- Links the little-finger-side arm of a hand mobiliser to the bar that moves the fingers.
- Datum: the face toward the arm, z = 0, z toward the hand, pivot at the origin.
- Pivot shaft: 5.97 mm square with 1.1 mm corner radii, one flat facing -28.5° from x. It ends at z = 3, with an M3 thread.
- Bar: brass hexagon, 5 mm across flats, flats facing x, centred 25 mm from the pivot at 35°. It ends at z = 2.3 and has a 2.2 mm cross hole along x at z = 5.5.
- The finger attachments leave the bar toward -y. A carer must lift the bar out without tools, using an M3 thumb screw with a 2 mm point.
- A stop on the arm meets the flank 6.5 mm off the line from pivot to bar, close to the pivot, against 4 N m.
- Fingers pass the pivot at z = 6.5.
- Load: 22 N at the bar or 0.8 N m in it.
- 200 a year.

Working loads are small: a shank 13 mm wide and 5 mm thick sees 800 N mm / 141 mm³ = 6 MPa. The stop fixes the width; its 4 N m passes through the boss to the socket. I mill it from 6061-T6 and anodise it, since square socket, slot and thread must keep their angles to each other.

The socket is 3 mm deep and leaves a 2 mm web, which an M3 screw clamps on the end of the shaft. That screw is countersunk and the boss's edge bevelled by 1 mm, because fingers pass there.

At the bar the lever thickens to a 10 mm block. Its slot is 5.05 mm wide and open toward +y, away from the finger attachments, so the bar lifts straight out. Its closed end is 2 mm thick. The thumb screw's thread runs in from the block's end at z = 5.5. It clamps a flat of the bar while its point enters the cross hole.

CAD program (CadQuery, mm):

```python
"""Lower lever."""

import math
import cadquery as cq

SIDE_ANGLE, SWING_ANGLE, LEVER_ANGLE = 130, 11, 105  # of fixed arm, swinging arm and lever, from the mobiliser's +x; this part's x lies at BLOCK_ANGLE
LEVER_LENGTH = 25
LEAD_IN = 0.3
CLEAR = {1.6: 1.8, 2: 2.4, 2.5: 2.9, 3: 3.4}  # ISO 273 holes
SUNK = 2.24  # ISO 10642 head over thread
SUN_TEETH, OUTPUT_TEETH = 20, 40
LEVER_SQUARE = (6, 1.1)
RIG = SIDE_ANGLE - 180 - SWING_ANGLE  # turn of the swinging arm that brings it in line with the fixed arm
SMALL_BOSS_D = 24
NECK_R = 3.5
LEVER_T, LEVER_W, LEVER_CRANK = 5, 13, 35
LEVER_WEB, LEVER_BEVEL, BEVEL_ARC = 2, 1, 250  # seat of its screw; the edge that the outer fingers pass
BLOCK_L, BLOCK_T, KNOB_LEVEL = 14, 10, 5.5  # the lever's end, which takes the bar
HEX, HEX_PLAY = 5, 0.05  # the crossbar, across flats
SLOT_END, SLOT_FLOOR, SLOT_R = 2, 2.95, 1.5  # the bar lifts out of an open slot in each lever


def polar(r, angle):
    return cq.Vector(r * math.cos(math.radians(angle)), r * math.sin(math.radians(angle)), 0)


BLOCK_ANGLE = LEVER_ANGLE - LEVER_CRANK
OUTPUT_PHASE = SWING_ANGLE - RIG * SUN_TEETH / OUTPUT_TEETH  # of a flat of the pivot shaft, from the mobiliser's +x


def rounded_block(length, width, height, corner_r):
    return (
        cq.Workplane("XY")
        .box(length, width, height, centered=(True, True, False))
        .edges("|Z")
        .fillet(corner_r)
    )


def bar_slot(hand):
    """Open on the side away from the finger attachments."""
    place = polar(LEVER_LENGTH, hand * LEVER_CRANK) + cq.Vector(0, hand * (LEVER_W / 2 - SLOT_FLOOR), SLOT_END)
    return rounded_block(HEX + HEX_PLAY, LEVER_W, BLOCK_T, SLOT_R).translate(place)


def lever_socket(hand):
    across, corner_r = LEVER_SQUARE
    return rounded_block(across, across, LEVER_T - LEVER_WEB, corner_r).rotate(
        (0, 0, 0), (0, 0, 1), hand * (OUTPUT_PHASE - BLOCK_ANGLE)
    )


def bevel_start(hand):
    return hand * LEVER_CRANK + 180 - BEVEL_ARC / 2


hand = 1

bar = polar(LEVER_LENGTH, hand * LEVER_CRANK)
across_arm = polar(1, hand * LEVER_CRANK + 90)

part = (
    cq.Workplane("XY")
    .circle(SMALL_BOSS_D / 2)
    .extrude(LEVER_T)
    .union(cq.Workplane("XY").box(LEVER_LENGTH, LEVER_W, LEVER_T, centered=(False, True, False)))
    .rotate((0, 0, 0), (0, 0, 1), hand * LEVER_CRANK)
    .union(rounded_block(BLOCK_L, LEVER_W, LEVER_T, 2).translate(bar))
)
# the necks, where the arm's sides meet boss and block
part = (
    part.edges("|Z")
    .filter(lambda e: abs(abs(e.Center().dot(across_arm)) - LEVER_W / 2) < 0.01)
    .fillet(NECK_R)
)
part = part.union(rounded_block(BLOCK_L, LEVER_W, BLOCK_T, 2).translate(bar))

part = (
    part.cut(lever_socket(hand))
    .faces("<Z")
    .edges(cq.selectors.BoxSelector((-5, -5, -1), (5, 5, 1), boundingbox=True))
    .chamfer(LEAD_IN)
)
part = part.cut(bar_slot(hand))

bevel = (
    cq.Workplane("XZ")
    .moveTo(SMALL_BOSS_D / 2, LEVER_T)
    .polygon(4, 2 * LEVER_BEVEL)
    .revolve(BEVEL_ARC, (0, 0, 0), (0, 1, 0))
    .rotate((0, 0, 0), (0, 0, 1), bevel_start(hand))
)
part = part.cut(bevel)
for a in (0, BEVEL_ARC):  # its run-outs
    tip = polar(SMALL_BOSS_D / 2 + 0.1, bevel_start(hand) + a) + cq.Vector(0, 0, LEVER_T - LEVER_BEVEL)
    part = part.cut(cq.Workplane(obj=cq.Solid.makeCone(0, 2 * LEVER_BEVEL, 2 * LEVER_BEVEL, pnt=tip)))

# the screw lies flush: the outer fingers pass here in a fist
part = part.copyWorkplane(cq.Workplane("XY", origin=(0, 0, LEVER_T))).cskHole(CLEAR[3], SUNK * 3, 90)
part = part.copyWorkplane(
    cq.Workplane("YZ", origin=(bar.x + BLOCK_L / 2, bar.y, KNOB_LEVEL))
).hole(3, BLOCK_L / 2)

result = part
```
